- Keeps a pair of angular contact bearings down in their block, at the lower end of a lift's ball screw.
- Datum: screw axis and the top of the bearings' rings.
- Bearings: outer ring 28 mm across, inner ring 17.1 mm across its land. The inner rings turn with the screw, at up to 450 rpm.
- Block: its top face lies 0.2 mm below the rings. It has four M4 threads on a 34 mm square.
- Behind, an upright plate stands 24 mm from the axis.
- Above, the nut's screw heads come down to 11 mm over the rings at the end of overtravel.
- Load: 600 N upward, if the lift is driven down on to an obstacle.
- 120 a year; indoors, near grease.

The cap must press on the outer rings only. Its 24 mm bore leaves a 2 mm band on the 28 mm ring, and clears the turning inner ring by 3.4 mm all round.

It is laser-cut from 4 mm steel, 46 mm square, which stays 1 mm off the plate behind. With 4 mm screw heads it stands 8 mm high, 3 below the nut's lowest point.

Across the bore 22 mm of width remain. The 600 N bends it with 300 N x 8.7 mm, which gives 2,610 / 58.7 = 44 MPa. At 2 mm thick this would be four times as much.

Because the cap rests on the rings and not on the block, the screws' own pull bends it too. I would tighten them evenly to about 0.4 N m. That is some 500 N each, well over the load, and about 150 MPa in the cap.

Tumbling takes off the burrs, and zinc keeps off rust.

The part in CadQuery (millimetres):

```python
"""Bearing cap."""

import cadquery as cq

CAP_T = 4
CAP_HOLES = 34
SHOULDER_BORE = 24
CLEAR = {3: 3.4, 4: 4.5, 5: 5.5, 6: 6.6, 8: 9}


def make_bearing_cap():
    return (
        cq.Workplane("XY")
        .rect(CAP_HOLES + 12, CAP_HOLES + 12)
        .extrude(CAP_T)
        .edges("|Z")
        .fillet(5)
        .cut(cq.Workplane("XY").circle(SHOULDER_BORE / 2).extrude(CAP_T))
        .cut(
            cq.Workplane("XY")
            .rarray(CAP_HOLES, CAP_HOLES, 2, 2)
            .circle(CLEAR[4] / 2)
            .extrude(CAP_T)
        )
    )


result = make_bearing_cap()
```
